A chromed rod of Ø39.92 slides in and out of a spring cylinder on a robot, 190 mm at up to 0.4 m/s, and needs guiding where it leaves the iron lid. Since both ends of the unit are pivoted, side load is only the weight of its parts, under 500 N. The lid has a Ø60 bore 30 mm long; taking its outer face as zero, there is free room inward for well over 100 mm inside the springs, and the eye on the rod comes no nearer than 66 mm outside. Wood dust and chips settle on the rod, and mechanics grease the unit from outside. We need 2,000 a year.

A long, lightly loaded bush suits this better than rollers. I turn it from phosphor bronze tube, which runs well on chrome with little grease.

The sleeve goes 90 mm inward, three times the lid's thickness, because length keeps the rod straight. With the flange it guides over 104 mm, and 0.08 mm of play lets the rod tilt by less than 0.1°. Pressure is 500 / (40 × 104) = 0.12 MPa.

Outside, a Ø94 flange 19 mm thick takes four M6 × 30 screws on Ø78, so a worn guide can be changed without touching the lid. The flange is that thick because it also holds a 5 mm wiper in a Ø50 recess at its front and, behind that, an M6 grease port drilled from the rim to the bore. Grease enters just inside the wiper and helps to keep dust out. The port's axis is 9.5 mm above the lid's face, which runs on past the flange, because a grease gun's coupler is about 15 mm across and needs 7.5 mm. A 14 mm flange would hold wiper and port too, but with the port only 4.5 mm up, 3 mm too low for the gun to get onto its nipple.

The model, in CadQuery:

```python
"""Rod guide."""

import cadquery as cq

PLAY = 0.04
PORT = 6  # thread of the grease nipples and outlet plugs
PORT_CORE = 5
ROD_D = 40
GUIDE_D, GUIDE_FLANGE_R, GUIDE_FLANGE_T = 60, 47, 19
BOLT_CIRCLE, BOLT_CLEAR = 78, 6.6
WIPER_D, WIPER_T = 50, 5
GUIDE_L = 90
PORT_Z, PORT_WALL, PORT_THREAD = 9.5, 28, 12  # high enough for a grease gun's coupler to clear the lid
END_EDGE, EDGE = 1, 0.5  # chamfers

bore_r, guide_r, wiper_r = ROD_D / 2, (GUIDE_D - PLAY) / 2, WIPER_D / 2
wiper_z = GUIDE_FLANGE_T - WIPER_T

# (radius, height) outline, turned about Z
guide = (
    cq.Workplane("XZ")
    .polyline([
        (bore_r, -GUIDE_L + END_EDGE),
        (bore_r + END_EDGE, -GUIDE_L),
        (guide_r - END_EDGE, -GUIDE_L),
        (guide_r, -GUIDE_L + END_EDGE),
        (guide_r, 0),
        (GUIDE_FLANGE_R - EDGE, 0),
        (GUIDE_FLANGE_R, EDGE),
        (GUIDE_FLANGE_R, GUIDE_FLANGE_T - EDGE),
        (GUIDE_FLANGE_R - EDGE, GUIDE_FLANGE_T),
        (wiper_r + EDGE, GUIDE_FLANGE_T),
        (wiper_r, GUIDE_FLANGE_T - EDGE),
        (wiper_r, wiper_z),
        (bore_r + EDGE, wiper_z),
        (bore_r, wiper_z - EDGE),
    ])
    .close()
    .revolve(360, (0, 0), (0, 1))
)

# screws
screws = (
    cq.Workplane("XY")
    .polarArray(BOLT_CIRCLE / 2, 45, 360, 4)
    .circle(BOLT_CLEAR / 2)
    .extrude(GUIDE_FLANGE_T)
)

# grease port: a drilling into the bore, tapped for a nipple or a plug
port = cq.Workplane("XZ", origin=(0, GUIDE_FLANGE_R, PORT_Z))
drilling = port.circle(PORT_CORE / 2).extrude(PORT_WALL)
thread = port.circle(PORT / 2).extrude(PORT_THREAD)

result = guide.cut(screws).cut(drilling).cut(thread)
```
